Each end of a folding wire cage is made of two half panels of upright wires. This piece ties the uprights of a half panel together, once at the top and once at the foot.

- Outer uprights: 3 mm steel, axes at 0 and 264 mm.
- Between them: ten 2 mm steel uprights, every 24 mm.
- The next half panel's outer upright stands at -16 mm; the tray's lip begins at 269 mm. Both halves must fold freely.
- At the top, sprung roof forks seat on the piece at 36 and 207 mm, and pull with about 10 N each.
- At the foot it rests on a flat plastic ledge.
- Worst load: an animal's nose pushes outward with 10 N at mid-length, taken as carried to the outer uprights alone, without a lasting bend.
- Urine, damp bedding, weekly washing.
- Needed: 160,000 a year.

The nose push settles the gauge. Between the outer uprights the moment is 10 x 264/4 = 660 N mm. A 3 mm wire sees 660/2.65 = 249 MPa, below the 355 MPa yield of S355. A 2.5 mm wire would see 430 MPa and stay bent.

So the piece is a straight 3 mm S355 wire, cut from coil. It is 267 mm long and ends flush with the outer faces of the two outer uprights. That leaves the fold free, and no stub sticks out toward the tray's lip.

It lies across the uprights in a second layer and is resistance welded at all twelve crossings, where both electrodes can reach. A plain round section also suits both its places: the forks can snap round it at the top, and it lies on the ledge at the foot. The whole panel is powder coated after welding.

The part in CadQuery (millimetres):

```python
"""End rail, along y. y counts from midway between the two half panels, so the brief's 0 mm is at y = 8."""

import cadquery as cq

RAIL = 3
ARCH_Y = 272
END_PITCH = 24
END_YS = [ARCH_Y - END_PITCH * k for k in range(11, -1, -1)]

d = RAIL
y0 = END_YS[0]
y1 = END_YS[-1]

result = (
    cq.Workplane("XZ", origin=(0, y0 - d / 2, 0))
    .circle(d / 2)
    .extrude(-(y1 - y0 + d))
)
```
